- Covers a service window in the front of a machine's moving ram; plugs, an encoder and a circuit board lie behind.
- Datum: the window's middle, on the ram's face.
- Window: 275 wide, 235 high, corners of 45.
- The face round it is flat, 340 wide between the side walls and 15 thick, and can take threads.
- A rubber seal, 1 thick when squeezed, lies between.
- The ram slides through an opening whose edge is 10 in front of the face. Everything, screw heads included, must pass.
- Protection: IP54 against coolant and chips.
- Opened by hand tools for service.
- Six a year.

The 10 mm in front of the ram rules this part. The seal takes 1 and an M5 cap head takes 5, so 4 are left. A plate of 2 keeps 2 mm clear of the opening; a dished or cast cover wouldn't pass.

So thin a plate lifts between its screws, and I place ten of them: three down each side at x = ±151, and two along top and bottom at z = ±128. No two neighbours are more than about 106 apart, which keeps the seal pressed all round.

The plate is 324 x 275. That laps the window by 24.5 at the sides and 20 above and below, enough for a row of screws with seal on both sides of it. Corners of 20 have nothing to catch on.

It is laser-cut from S235 with its 5.5 holes, the edges are broken, and it is painted.

The model, in OpenSCAD:

```openscad
/* Ram hatch. Shuts the lowest window, behind which lie the head's plugs, the C encoder and a sensor board.

Drawn flat, about the window's middle: x runs across the ram, y is up (the z of the screws' places) and z points out of the ram.
z = 0 is the face on the seal, 1 in front of the ram's face.
*/

$fn = 96;

EDGE_BREAK = 0.3;
RAM_HATCH = [324, 275, 2];
RAM_HATCH_SCREWS = [
    for (x = [-151, 151], z = [-95, 0, 95]) [x, z],
    for (x = [-50, 50], z = [-128, 128]) [x, z]
];
CORNER_RADIUS = 20;
CLEAR_5 = 5.5;
eps = 0.1;


// Holes at points, through a plate that stands on z = 0
module holes(d, points, thickness) {
    for (p = points)
        translate([p[0], p[1], -eps])
            cylinder(d = d, h = thickness + 2 * eps);
}


// A flat plate with round corners and the outline's edges broken on both faces
module plate(size, r, edge_break) {
    hull()
        for (x = [-1, 1], y = [-1, 1])
            translate([x * (size[0] / 2 - r), y * (size[1] / 2 - r), 0]) {
                cylinder(r = r - edge_break, h = size[2]);
                translate([0, 0, edge_break])
                    cylinder(r = r, h = size[2] - 2 * edge_break);
            }
}


difference() {
    plate(RAM_HATCH, CORNER_RADIUS, EDGE_BREAK);
    holes(CLEAR_5, RAM_HATCH_SCREWS, RAM_HATCH[2]);
}
```
